A moulded belt pulley on an exercise machine needs a flange to carry torque from its axle, up to 144 N m and reversing. Measured along the axle from a 32 mm shoulder, the flange's seat is 30 mm in diameter and the pulley's flat web begins at 6 mm; six M6 x 12 screws, evenly spaced at 48 mm radius, come through the 4 mm web with 1.6 mm washers, and the pulley's ribs leave a space 126 mm across for the flange. The axle is S355 steel, the space is dry and closed, and 2,000 are wanted a year.

The flange has to turn with the axle without play and hold six screws. A welded joint does the first, so I choose S355 like the axle, laser-cut from 6 mm plate, which fills the distance from shoulder to web exactly. The 30.2 mm bore slides over the seat and stops on the shoulder, which squares the plate for welding. The weld is a 5 mm fillet all round the 32 mm shoulder, on that side only, because a bead on the other face would hold the pulley's web off the plate. At 16 mm radius it carries 144 / 0.016 = 9,000 N on a throat of 3.5 mm, which is 9,000 / (3.14 x 32 x 3.5) = 26 N/mm², low even for a reversing load.

Each screw position carries 144 / (6 x 0.048) = 500 N. The screws reach 12 - 1.6 - 4 = 6.4 mm past the web, so they use the plate's full thickness as thread. The outside diameter is 120 mm: this leaves 9 mm of steel outside each M6 hole and 3 mm of room to the pulley's ribs. The holes are tapped after welding, so that heat and spatter don't spoil the threads, and the part is then blackened together with the axle.

The model, in OpenSCAD:

```openscad
// Pulley hub.

$fn = 192;

HUB_SEAT_D = 30;
PULLEY_BOLTS_R = 48;
PULLEY_BOLTS_N = 6;
PULLEY_BOLT_D = 6;
HUB_D = 120;
HUB_T = 6;

eps = 0.01;

module through_hole(d) {
    translate([0, 0, -eps])
        cylinder(h = HUB_T + 2 * eps, d = d);
}

difference() {
    cylinder(h = HUB_T, d = HUB_D);

    through_hole(HUB_SEAT_D + 0.2);

    for (i = [0 : PULLEY_BOLTS_N - 1])
        rotate([0, 0, i * 360 / PULLEY_BOLTS_N])
            translate([PULLEY_BOLTS_R, 0, 0])
                through_hole(PULLEY_BOLT_D);
}
```
